- A level beam that swings 150° each way under an upright elbow axis and carries a clamp and its box at the far end.
- Datum: the elbow axis, x outward.
- On top at x = 0: a mounting pad, 136 × 150 mm.
- Underneath at x = 1,450 mm: a closed drop tube, 68 mm in diameter, to be vented into this beam.
- Underneath, from x = -32 to 1,416 mm: a stiffening plate 9.5 mm thick.
- A 39.8 mm stop post stands through the beam at x = 207 mm and takes the swing's end blows.
- Hose clips on one side at x = 680 and 1,315 mm, one M4 screw each.
- Bending: 2.8 kN m at the axis, 2.4 kN m at the post.
- Behind the axis, keep within 240 mm; the raised links are there.
- Both ends get closed. 60 a year.

Loads come from above and, when the swing stops, from the side, so a square section suits: 90 × 90 mm S355 box tube with a 4 mm wall. It is sawn to 1,584 mm, which runs 88 mm behind the elbow axis, enough to back the pad, and 46 mm past the drop tube's centre.

The weak place is the stop post. A 40 mm hole goes through both the top and bottom walls, so that the post is welded at two levels and its blows don't bend one thin wall. The tube alone keeps 23,500 mm³ there: 2.4 kN m gives 102 MPa, before the stiffening plate helps.

A 10 mm hole underneath at 1,450 mm vents the drop tube, and an 8 mm one in the side vents the beam, which its end caps would otherwise seal. Two M4 threads in the other side take the hose clips.

The part in build123d (millimetres):

```python
"""Forearm tube."""

import math
from build123d import *

T13 = 12.7
GAP = 112  # between the elbow's two side plates, which are T13 thick and don't swing with the beam
FOREARM_CLIPS = (680, 1315)
CLIP_X = 18.5
ELBOW_BUFFER = (40, 70, 40)
FOREARM_L = 1450
FOREARM_W = 90
FOREARM_WALL = 4
FOREARM_R = 6
FOREARM_BACK = 88
FOREARM_NOSE = 46
VENT = 10
SIDE_VENT, SIDE_VENT_AT = 8, (120, 20)  # along the tube, and above its middle
ELBOW_SWEEP = 150
ELBOW_STOP_R = (GAP / 2 + T13 + ELBOW_BUFFER[1] / 2) / math.sin(math.radians(ELBOW_SWEEP))  # there the buffer sleeve on the stop post meets a side plate
CUT = Mode.SUBTRACT


def side(y):
    """For a plate that stands in the XZ plane and is thick toward -y."""
    return Location((0, y, 0), (90, 0, 0))


def across(x):
    """For a plate that stands in the YZ plane and is thick toward +x."""
    return Plane.YZ.offset(x).location


def outward(width):
    """The two faces of something that wide across y, each with its z pointing away."""
    return [side(-width / 2), Location((0, width / 2, 0), (-90, 0, 0))]


FLIP = Rot(180, 0, 0)


def box_tube(w, h, wall, r):
    with BuildSketch() as section:
        RectangleRounded(w, h, r)
        RectangleRounded(w - 2 * wall, h - 2 * wall, r - wall, mode=CUT)
    return section.sketch


section = across(-FOREARM_BACK) * box_tube(FOREARM_W, FOREARM_W, FOREARM_WALL, FOREARM_R)
with BuildPart() as tube:
    extrude(section, FOREARM_BACK + FOREARM_L + FOREARM_NOSE)
    with Locations(*[Pos(x, 0, CLIP_X) * side(-FOREARM_W / 2) for x in FOREARM_CLIPS]):
        Hole(4 / 2, 2 * FOREARM_WALL)
    with Locations(Pos(FOREARM_L, 0, -FOREARM_W / 2) * FLIP):
        Hole(VENT / 2, 2 * FOREARM_WALL)  # vents the drop tube
    with Locations(Pos(SIDE_VENT_AT[0], 0, SIDE_VENT_AT[1]) * outward(FOREARM_W)[1]):
        Hole(SIDE_VENT / 2, 2 * FOREARM_WALL)
    with Locations((ELBOW_STOP_R, 0)):
        Hole(ELBOW_BUFFER[0] / 2)  # the stop post is welded into both walls

result = tube.part
```
